At the bench, our pipe welder stands on a leg that plugs into an existing stand. The stand's socket is 24 × 42 mm and 28 mm deep, with the 42 mm across the tool. The leg is fixed for good under the control box, to a steel floor 1 mm thick and 66 mm long by 41.7 mm wide. The joint must not foul the socket's rim.

The tool weighs about 1.2 kg. While it stands there, a fitter may push sideways with 60 N on the outer heating die, which is 152.5 mm ahead of the leg's centre and 50 mm above the floor. This twists the leg with 9.2 N m and tips it with 3 N m. It works in a dusty, dry place. We make 50,000 a year.

Twist governs here, so the leg is a closed tube. I fold it from 1 mm DC01 in a progressive die and weld the seam, for which the strip leaves a 0.2 mm gap. Closed, the shear stress is 9,200 / (2 × 22 × 40 × 1) = 5 MPa. With the seam left open it would be about 3 × 9,200 / 124 = 220 MPa, too much for this steel.

The outside is 23 × 41 mm, which gives 0.5 mm a side in the socket for paint and easy entry. The length is 30 mm: the leg stands on the socket's floor and holds the box 2 mm above the rim, which leaves room for the weld that joins them. The corners have the small 0.5 mm inside radius, so the flats stay wide and seat squarely.

The model, in build123d:

```python
"""Leg."""

from build123d import *

T, BEND_R = 1, 0.5  # thickness and inside radius
LEG_L, LEG_W, LEG_H = 23, 41, 30
LEG_SEAM = 13  # from the leg's front
SEAM = 0.2


def folded_ring(length, width, t=T, r=BEND_R):
    """Section of sheet folded round a rectangle of this outside size."""
    RectangleRounded(length, width, r + t)
    RectangleRounded(length - 2 * t, width - 2 * t, r, mode=Mode.SUBTRACT)


with BuildPart() as leg:
    with BuildSketch():
        folded_ring(LEG_L, LEG_W)
        with Locations((LEG_L / 2 - LEG_SEAM, -LEG_W / 2)):
            Rectangle(SEAM, 4 * T, mode=Mode.SUBTRACT)
    extrude(amount=LEG_H)

result = leg.part
```
